Inside a pluggable module, this part carries a handle's motion back to the host cage's spring tab and lifts it off the latch post. Take the module's stop shoulder and slim underside as datum. The handle's cam, 4.4 wide, pushes rearward 19.55 mm ahead of the shoulder and 1.75 to 2.55 below the underside, for 2.3 mm, against 10 N. The handle turns on a pin 2 across, its axis 18.9 ahead and 0.65 below the underside, and the part must pass beneath that pin.

The tab needs a 45 degree ramp, 5.1 wide at most, its tip 0.85 or less behind the shoulder at rest and 2.95 ±0.25 when released. The post is 2.65 wide with its face at 2.5. The channel is 5.5 wide at the nose's face, 16.6 ahead, narrowing to 5.2 at the shoulder; its floor is 1.9 to 1.75 down and its ceiling 0.3 down, but level with the underside from 5.2 ahead rearward. The floor is open from the face back to 13.85 ahead. A return spring 1.4 across and 9 long bears on a rib 1.45 wide that starts 5.2 ahead. Make 100,000 a year.

The ramp rubs on a steel tab and the part is full of small steps, so it is a zinc die casting, nickel plated. The die parts through the tail and up along the ramp.

At 4.9 wide it clears the channel's narrow end and the 5.1 limit. The ramp's tip rests at 0.7 and reaches 3.0 after 2.3 of travel. That takes it past the post's face at 2.5, so the end is forked, with a 3.05 gap round the 2.65 post. The tip keeps a 0.1 land, since a knife edge would not cast.

The channel has no height for a spring above or below, so the spring lies in a 1.7 slot through the slider, on a tapered pilot 1.2 long. The same slot lets the fixed rib pass. The tail drops below the channel to meet the cam, and its heel strikes the end of the floor's opening after 2.55, just beyond the working travel.

The part in OpenSCAD (millimetres):

```openscad
// Release slider.

$fn = 96;

POST_X = 2.5;
POST_W = 2.65;
GAP = 0.1;
POCKET_LOW = -0.3;
POCKET_END = -5.2;
PIVOT_X = -18.9;
SWING = 85;
CAM_THROW = 1.7;
CAM_R = 0.5;
CAM_X = -CAM_THROW * sin(SWING / 2);
TRAVEL = -2 * CAM_X;
STROKE = TRAVEL + 0.25;  // the handle meets its stop before the slider meets its own
RAMP_TIP = 0.7;
SLIDER_W = 4.9;
SLIDER_LOW = -1.65;
TAIL_X = PIVOT_X + CAM_X + CAM_R;
TAIL_Z = [-2.55, -1.75];
HEEL_X = -16.4;
CHANNEL_LOW = -1.9;
SPRING_Z = -1.02;
SPRING_D = 1.4;
SPRING_WIRE = 0.2;
SPRING_L = 9;
PILOT_L = 1.2;
SPRING_X = POCKET_END - SPRING_L;

low = CHANNEL_LOW + GAP;
top = POCKET_LOW - GAP;
shoulder = PIVOT_X + 1.2;
land = -2 * GAP;
eps = 0.01;

// A box between two x and two z, centred on y.
module block(x, width, z) {
    translate([x[0], -width / 2, z[0]])
        cube([x[1] - x[0], width, z[1] - z[0]]);
}

module slider() {
    difference() {
        rotate([90, 0, 0])
            linear_extrude(height = SLIDER_W, center = true)
                polygon([
                    [TAIL_X, TAIL_Z[0]], [HEEL_X, TAIL_Z[0]], [HEEL_X, low],
                    [RAMP_TIP + SLIDER_LOW - land, SLIDER_LOW],
                    [RAMP_TIP, land], [RAMP_TIP, -GAP],
                    [POCKET_END + 0.5, -GAP], [POCKET_END + 0.2, top],
                    [shoulder, top], [shoulder, TAIL_Z[1]], [TAIL_X, TAIL_Z[1]],
                ]);

        // Slot for spring and rib, and the fork that straddles the post
        block([SPRING_X, RAMP_TIP + eps], SPRING_D + 3 * GAP, [low, 0]);
        block([POST_X - STROKE - GAP, RAMP_TIP + eps], POST_W + 4 * GAP, [low, 0]);
    }
}

// pilot that keeps the spring
module pilot() {
    r = SPRING_D / 2 - SPRING_WIRE;
    translate([SPRING_X, 0, SPRING_Z])
        rotate([0, 90, 0])
            rotate_extrude()
                polygon([[0, -eps], [r, -eps], [r, 0], [r - GAP, PILOT_L], [0, PILOT_L]]);
}

union() {
    slider();
    pilot();
}
```
